- Steadies two upright refrigerant pipes where they pass through a round plastic collar in a chiller, so that the compressor's shake doesn't make them rattle.
- Collar: 15 mm high, its bore widening from 36 mm at the foot to 36.5 mm at the top; its upper edge is free.
- Datum: the collar's axis. A capillary 2.2 mm across stands 2 mm to the right of it, a hot-gas pipe 6.35 mm across 12 mm to the right, both on one line through the axis.
- Both pipes are already brazed at their ends when this part is fitted, so it can't be threaded over them.
- The hot-gas pipe carries gas straight from the compressor and can reach about 100 °C.
- It has to stay in place by its own grip.
- 2,000 a year.

Since the pipes are already brazed, the plug has to open sideways. It is a foam disc with one slit, 1.6 mm wide, that runs from the capillary's place through the hot-gas pipe's hole to the edge. Both pipes lie on one line with the axis, so a single straight cut serves them.

Foam yields to the pipes' movement and keeps them off the hard collar. It is closed-cell silicone sponge, which stands about 200 °C: common polyethylene foam softens at the hot-gas pipe's 100 °C and would lose its grip. The sponge costs more, but a disc holds only 6.4 cm³ of it. The disc is 37.6 mm across, over 1 mm more than the bore, and so holds itself in. The hole for the hot-gas pipe is 5.95 mm, 0.4 mm under the pipe's size. The capillary needs no hole of its own: the slit is 0.6 mm narrower than the tube and grips it.

The disc is die-cut from 6 mm sheet, outline, hole and slit in one stroke.

The part in build123d (millimetres):

```python
"""Collar plug. Steadies capillary and hot-gas pipe in their collar; slit, so that it goes round them"""

from build123d import *

LINE_D = 6.35
CAPILLARY_BEND = 10
SEAL_T = 6        # sheet of closed-cell silicone sponge, as the hot-gas pipe reaches 100 C
LANE_X = 124
SUCTION_AT = (-112, 176)
DRIER_X = 114
DRIER_Y = 278
DRIER_L = 100
RISE_Y = DRIER_Y - DRIER_L - CAPILLARY_BEND - 1       # where capillary and hot gas pass the collar
COLLARS = [(SUCTION_AT, 28), ((112, RISE_Y), 36)]

(x, _), d = COLLARS[1]
with BuildPart() as plug:
    with BuildSketch():
        Circle(d / 2 + 0.8)
        with Locations((LANE_X - x, 0)):
            Circle(LINE_D / 2 - 0.2, mode=Mode.SUBTRACT)
        with Locations((DRIER_X - x - 1, 0)):
            Rectangle(d, 1.6, align=(Align.MIN, Align.CENTER), mode=Mode.SUBTRACT)
    extrude(amount=SEAL_T)

result = plug.part
```
